A desktop robot's power and control gear, about 2 kg, should go in and out of its base from behind, already wired. From the base's centreline and the bench: ledges 20 mm high start 210 mm to each side, a bottom panel lies at 15 mm, and the front plate is 457 mm ahead of the rear plate's outer face. The rear plate's window is 438 mm wide, open below, and ends 86 mm up, or 76 mm over the middle 148 mm, with M4 threads at ±110 and ±205, 93 mm up. Cover spacers stick out at ±40, 99 mm up. The table's motor, 60 mm wide, hangs over the centreline down to 23 mm, from 26 to 92 mm ahead of the rear plate's outer face.

Inside go two supplies (M4 on 150 × 50, M3 on 74 × 62), three drivers (M3, 110 apart), a filter and a relay (M3, 54 apart), a board (six posts, 85 × 82 pitch) and an M4 earth stud. Facing rearward are a C14 inlet (27.5 × 47.5, screws 40 apart), a 60 mm fan, a 37-way D-sub and three 16 mm round sockets. Yearly need: 300.

One sheet with one fold does both jobs: a floor for the devices and a rear panel for the connectors. It's 1.5 mm DC01, laser cut, because nearly all the work is holes, and zinc plated so that earth contacts stay good.

The floor is 436 mm wide and rests 8 mm on each ledge. With 2 kg of devices and its own 2.3 kg it sags about 5 × 42 × 420³ / (384 × 210,000 × 124) = 1.6 mm, and the screw ends under it have 2.5 mm to the bottom panel near the middle and 1.5 mm beside the ledges. The devices leave the middle free, so that the floor slides in 1.5 mm under the table's motor. Drivers, filter, relay and board get 4.2 mm holes for press-in nuts and standoffs, so nobody has to reach below; the supplies are screwed from underneath before the tray goes in.

The panel rises to 99 mm, outside the rear plate, and takes four M4 screws. Its top edge dips to 86 mm over the middle 124 mm, to pass under the spacers. Seven upright slots, 4.5 mm wide, let the fan breathe.

The model, in FreeCAD:

```python
"""Control tray: x counts from the base's centreline and z from the bench; y runs rearward, with the rear plate's outer face at 480."""

import math

import FreeCAD as App
import Part
from FreeCAD import Vector

SHEET = 1.5
BEND_R = 1.5
CLEARANCE = {2.5: 2.9, 3: 3.4, 4: 4.5, 5: 5.5, 6: 6.6}  # ISO 273, medium
CLINCH_HOLE = 4.2
REAR_Y = 480
FOOT_H = 15
WALL_Z0 = FOOT_H
LEDGE_T = 5
COVER_HALF = 62
TRAY_HALF, TRAY_Y0, TRAY_Z, PANEL_TOP, PANEL_DIP, PANEL_Z = 218, 40, WALL_Z0 + LEDGE_T + SHEET, 99, 86, 53
PANEL_SCREWS = [(x, 93) for x in (-205, -110, 110, 205)]
INLET_X, FAN_X, IO_X, SOCKET_X = -190, -122, 78, (-55, -20, 15)
INLET_CUT = (27.5, 47.5)
INLET_SCREW = 20
FAN_PITCH = 50
IO_CUT, IO_SCREW, SOCKET_HOLE = (56.8, 11.5), 31.75, 16.2  # D-sub 37, GX16
JACK_HOLE = 3.1
MOTOR_SUPPLY_AT = (-150, 270)
MOTOR_SUPPLY_HOLES = (150, 50)
LOGIC_SUPPLY_AT = (-158, 100)
LOGIC_SUPPLY_HOLES = (74, 62)
DRIVERS_AT = [(172, y) for y in (108, 233, 358)]
DRIVER_HOLES = [(0, -55), (0, 55)]
FILTER_AT, RELAY_AT, EAR_HOLES, EARTH_AT = (-62, 395), (-62, 290), [(0, -27), (0, 27)], (-200, 412)
BOARD_AT = (80, 320)
BOARD_HOLES = [(x, y) for x in (-85, 0, 85) for y in (-41, 41)]
SIDES = (-1, 1)


def at(points, shift):
    return [(x + shift[0], y + shift[1]) for x, y in points]


def corners(width, length):
    return [(i * width / 2, j * length / 2) for i in SIDES for j in SIDES]


def area(x0, x1, z0, z1, r):
    """Rounded rectangular cutter through the rear panel."""
    box = Part.makeBox(x1 - x0, SHEET, z1 - z0, Vector(x0, REAR_Y, z0))
    return box.makeFillet(r, [e for e in box.Edges if e.BoundBox.YLength > SHEET / 2])


def window(x, z, width, height, r):
    return area(x - width / 2, x + width / 2, z - height / 2, z + height / 2, r)


def slot(x, z, length, width):
    """Upright slot cutter through the rear panel."""
    r = width / 2
    z0, z1 = z - length / 2 + r, z + length / 2 - r
    a, b = Vector(x - r, REAR_Y, z0), Vector(x + r, REAR_Y, z0)
    c, d = Vector(x + r, REAR_Y, z1), Vector(x - r, REAR_Y, z1)
    outline = Part.Wire([
        Part.Arc(a, Vector(x, REAR_Y, z0 - r), b).toShape(),
        Part.LineSegment(b, c).toShape(),
        Part.Arc(c, Vector(x, REAR_Y, z1 + r), d).toShape(),
        Part.LineSegment(d, a).toShape(),
    ])
    return Part.Face(outline).extrude(Vector(0, SHEET, 0))


def floor_holes(points, d):
    return [Part.makeCylinder(d / 2, SHEET, Vector(x, y, under)) for x, y in points]


def panel_holes(points, d):
    return [Part.makeCylinder(d / 2, SHEET, Vector(x, REAR_Y, z), Vector(0, 1, 0)) for x, z in points]


def folded():
    """Section of the bent sheet, on the tray's left end."""
    bend_y, bend_z = REAR_Y - BEND_R, TRAY_Z + BEND_R
    k = math.sqrt(0.5)

    def p(y, z):
        return Vector(-TRAY_HALF, y, z)

    def line(a, b):
        return Part.LineSegment(a, b).toShape()

    def bend(a, r, b):
        return Part.Arc(a, p(bend_y + r * k, bend_z - r * k), b).toShape()

    return Part.Face(Part.Wire([
        line(p(TRAY_Y0, under), p(bend_y, under)),
        bend(p(bend_y, under), BEND_R + SHEET, p(outside, bend_z)),
        line(p(outside, bend_z), p(outside, PANEL_TOP)),
        line(p(outside, PANEL_TOP), p(REAR_Y, PANEL_TOP)),
        line(p(REAR_Y, PANEL_TOP), p(REAR_Y, bend_z)),
        bend(p(REAR_Y, bend_z), BEND_R, p(bend_y, TRAY_Z)),
        line(p(bend_y, TRAY_Z), p(TRAY_Y0, TRAY_Z)),
        line(p(TRAY_Y0, TRAY_Z), p(TRAY_Y0, under)),
    ]))


TRAY_NUTS = [p for place in DRIVERS_AT for p in at(DRIVER_HOLES, place)] + at(EAR_HOLES, FILTER_AT) + at(EAR_HOLES, RELAY_AT)
BOARD_POSTS = [(BOARD_AT[0] - y, BOARD_AT[1] + x) for x, y in BOARD_HOLES]
INLET_SCREWS, IO_SCREWS = [(INLET_X + s * INLET_SCREW, PANEL_Z) for s in SIDES], [(IO_X + s * IO_SCREW, PANEL_Z) for s in SIDES]
FAN_SCREWS = [(FAN_X + x, PANEL_Z + z) for x, z in corners(FAN_PITCH, FAN_PITCH)]

under, outside = TRAY_Z - SHEET, REAR_Y + SHEET
tray = folded().extrude(Vector(2 * TRAY_HALF, 0, 0))

cuts = floor_holes(TRAY_NUTS + BOARD_POSTS, CLINCH_HOLE)
cuts += floor_holes(at(corners(*MOTOR_SUPPLY_HOLES[::-1]), MOTOR_SUPPLY_AT) + [EARTH_AT], CLEARANCE[4])
cuts += floor_holes(at(corners(*LOGIC_SUPPLY_HOLES), LOGIC_SUPPLY_AT), CLEARANCE[3])
tray = tray.cut(cuts)

cuts = [area(-COVER_HALF, COVER_HALF, PANEL_DIP, PANEL_TOP + 10, 3)]
cuts += panel_holes(PANEL_SCREWS, CLEARANCE[4])
cuts += panel_holes(INLET_SCREWS + FAN_SCREWS, CLEARANCE[3])
cuts += panel_holes(IO_SCREWS, JACK_HOLE)
cuts += panel_holes([(x, PANEL_Z) for x in SOCKET_X], SOCKET_HOLE)
cuts.append(window(INLET_X, PANEL_Z, *INLET_CUT, 1))
cuts.append(window(IO_X, PANEL_Z, *IO_CUT, 1))
for step, length in enumerate((30, 44, 50, 50, 50, 44, 30)):  # fan grille
    cuts.append(slot(FAN_X + 7 * (step - 3), PANEL_Z, length, 4.5))
tray = tray.cut(cuts)

result = tray
Part.show(result)
```
